Each motor of this quadcopter has a speed controller that stands in a window of the 2 mm belly plate. Your part closes that window from below and carries the controller's heat into the air. Datum: the window's centre on the plate's underside, x outward along the arm.

The window is 37.2 mm long in x and 21.2 mm wide. M3 nuts sit in the plate at y = ±16. The controller has a flat aluminium base, 30 x 20 mm, centred at x = -3, with M3 threads at x = 3 and x = -9. A soft thermal pad goes between.

It sheds 2 W in hover and 4.5 W in a climb, on days of 35 °C, in the rotors' wash. Other equipment begins 8 mm below the plate. Light rain reaches the part. Controller and sink should come out downward as one. 400 a year.

Two watts must leave through a small lid, so the lid is the sink. Aluminium 6061 conducts well and mills cleanly from plate.

The base is 43 x 27 mm and 1.5 mm thick, which laps the window by 2.9 mm all round. Two ears reach the nuts at y = ±16. Six fins, each 1 mm thick, run the full length and end 7 mm below the plate, inside the 8 mm available, with 1 mm to spare.

Fins and base show about 40 cm² to the air. At some 20 W/m²K in the wash that is roughly 12 K/W, so hover on a 35 °C day gives about 59 °C. A steady 4.5 W would settle near 89 °C, so long climbs are to be tested.

The two middle fins stand apart and leave a 7 mm lane, where the controller's screw heads lie. With the ear screws out, sink and controller drop together.

The part in FreeCAD (millimetres):

```python
"""Heat sink. Closes a controller's window from below, with its fins in the open air. z = 0 is the face that the controller lies on, and the fins point along z."""

import math
import FreeCAD as App
import Part
from FreeCAD import Vector

M3_CLEAR = 3.2
ESC_R = 48
ESC_SCREWS = 12
SINK_R, SINK, SINK_FLANGE, SINK_SCREWS, SINK_EAR = 51, (43, 27, 7), 1.5, 32, 4.5
SINK_FIN, SINK_FINS = 1, (4, 8, 12)  # on each side of a lane for the screws
SINK_HOLES = [*((0, s * SINK_SCREWS / 2) for s in (1, -1)), *((ESC_R - SINK_R + s * ESC_SCREWS / 2, 0) for s in (1, -1))]


def both_sides(half):
    return [*half, *((-x, y, r) for x, y, r in reversed(half))]


def both_ends(quarter):
    return both_sides([*quarter, *((x, -y, r) for x, y, r in reversed(quarter))])


def rounded(corners):
    """An anticlockwise polygon with a radius at each corner."""
    spots, marks, edges = [Vector(x, y, 0) for x, y, _ in corners], [], []
    for k, (x, y, r) in enumerate(corners):
        a, b = (spots[k] - spots[k - 1]).normalize(), (spots[(k + 1) % len(spots)] - spots[k]).normalize()
        turn = math.atan2(a.cross(b).z, a.dot(b))
        inward = Vector(-a.y - b.y, a.x + b.x, 0).normalize()
        run, rise = r * abs(math.tan(turn / 2)), math.copysign(r / math.cos(turn / 2) - r, turn)
        marks.append((spots[k] - a * run, spots[k] + inward * rise, spots[k] + b * run))
    for k, (start, middle, end) in enumerate(marks):
        edges.append(Part.LineSegment(marks[k - 1][2], start).toShape())
        edges.append(Part.Arc(start, middle, end).toShape())
    return Part.Face(Part.Wire(edges))


length, width, height = SINK
ear = SINK_SCREWS / 2 + SINK_EAR
outline = rounded(both_ends([(SINK_EAR - 1, -ear, 3), (SINK_EAR + 3, -width / 2, 4), (length / 2, -width / 2, 1)]))
sink = outline.extrude(Vector(0, 0, SINK_FLANGE))
for x, y in SINK_HOLES:
    sink = sink.cut(Part.makeCylinder(M3_CLEAR / 2, SINK_FLANGE + 2, Vector(x, y, -1)))
fins = [
    Part.makeBox(length, SINK_FIN, height, Vector(-length / 2, s * y - SINK_FIN / 2, 0))
    for y in SINK_FINS
    for s in (1, -1)
]

result = sink.multiFuse(fins).removeSplitter()
Part.show(result)
```
